We need the side member for the deck of a wheeled cart that carries a hanging robot. One sits at each side and joins the front and rear cross tubes, which are steel. Heights are from the floor, widths from the cart's middle.

The cross tubes are 100 wide and 30 high, from 70 to 100, with edges rounded 5. Their facing sides are 240 apart. The deck's outer side is at 200: the cross tubes end at 197, and 3 mm steel caps close them. A 3 mm floor plate lies against the underside of the deck; its edge is at 148, and your member has to hold it. Keep outside 110, where the foot nuts stand, and below 103, as the robot's back plate can come down to 104.

Counting door sills as double load, each member takes up to 120 N m of vertical bending at its rear end. The cart is used indoors. We build 600 members a year.

The member has to bend little, weld easily and close the deck's side, so I use box tube in S235, sawn square to 240. Being 30 high, it lies flush with the cross tubes above and below, and the floor plate meets one level face.

From the deck's side at 200, a width of 60 brings the inner wall to 140. The floor plate then overlaps it by 8, which is enough for a fillet along its edge. The foot nuts stay well clear.

With a 4 mm wall the section modulus is (60 x 30³ - 52 x 22³) / 12 / 15 = 5,920 mm³, which the rounded edges bring down to 5,650. At 120 N m that gives 21 MPa, far below the steel's 235 MPa yield. The wall is there for the welding more than for strength.

The ends need no shaping. They butt against the flat sides of the cross tubes and the edges of their caps, and the rounded edges there leave a groove for the weld at top and bottom. There are no holes.

CAD program (CadQuery, mm):

```python
"""Side tube, lying along Y.

The origin is the tube's middle, 85 above the floor and 170 from the cart's middle.
DECK_FRONT and DECK_REAR are measured along the cart from the robot's turning axis.
"""

import cadquery as cq

DECK_FRONT = -155
DECK_REAR = 285
DECK_H = 30
CROSS_TUBE_W = 100
SIDE_TUBE_W = 60
DECK_WALL = 4
WELL_L = DECK_REAR - DECK_FRONT - 2 * CROSS_TUBE_W


def box_tube(w, h, wall, length):
    outer = cq.Workplane("XZ").rect(w, h).extrude(length / 2, both=True).edges("|Y").fillet(wall + 1)
    inner = (
        cq.Workplane("XZ")
        .rect(w - 2 * wall, h - 2 * wall)
        .extrude(length / 2, both=True)
        .edges("|Y")
        .fillet(1)
    )
    return outer.cut(inner)


result = box_tube(SIDE_TUBE_W, DECK_H, DECK_WALL, WELL_L)
```
